An eccentric weight spins at 1,238 rpm inside the hollow column of a finishing bowl, and this part closes the column over it. It lies in a round recess 436 mm across and 6 mm deep, around an opening of 334 mm. Three M6 threads in the recess lie on a 185 mm radius, 120° apart. The highest bolt on the weight turns 32 mm below the recess's floor. Warm air from the bearings rises through five 28 mm holes and must get out here. The whole column shakes by a few millimetres and is splashed with water. Fitters take the part off to change the weight. Make 40 a year.

This is a guard that has to breathe, and it must come off only with a tool. I make it a flat disc of 3.04 mm mild steel sheet, laser-cut and painted, under three M6 screws. Their holes are 7 mm.

At 433 mm across, it has 1.5 mm of play a side in the recess, so it drops in without hunting. It lies 3 mm below the surrounding edge, which keeps the rim of the sheet out of the way of hands and buckets.

Two vents of 101.6 mm stand opposite each other, 85 mm from the centre. The five holes below have 3,080 mm² between them and the vents 16,200 mm², so screens can cover the vents and still leave more than the air needs. The vents lie wholly over the opening, with room round each for the rim of a screen on the underside, and about 31 mm remains to the turning bolts. The disc alone would be no safe guard: a hand would go through an open vent and reach those bolts. So I ask the screens' designer for two discs of 1.21 mm steel sheet, 127 mm across, with 6 mm square holes at 8 mm pitch. They let no finger through, and leave about half of the vents' area open, over twice that of the five holes. They are spot-welded under the vents, on a rim 12.7 mm wide, before the paint, so the disc never goes on without them.

CAD program (build123d, mm):

```python
"""Lid."""

import math
from build123d import *

GAUGE_11 = 3.04
CLEAR = {4: 4.5, 6: 7, 8: 9, 10: 11, 12: 13.5, 16: 17.5}
RECESS_D = 436
LID_D, LID_T, LID_SCREW_R = RECESS_D - 3, GAUGE_11, 185
LID_SCREW_AZ = [10 + 120 * k for k in range(3)]
VENT_AZ, VENT_R, VENT_D = (-21, 159), 85, 101.6  # a screen 127 across, with 6 mm holes, is spot-welded under each
UP = (Align.CENTER, Align.CENTER, Align.MIN)


def polar(az, r, z=0.0):
    return (r * math.sin(math.radians(az)), -r * math.cos(math.radians(az)), z)


with BuildPart() as lid:
    Cylinder(LID_D / 2, LID_T, align=UP)
    with Locations(*[polar(az, VENT_R) for az in VENT_AZ]):
        Hole(VENT_D / 2)
    with Locations(*[polar(az, LID_SCREW_R) for az in LID_SCREW_AZ]):
        Hole(CLEAR[6] / 2)

result = lid.part
```
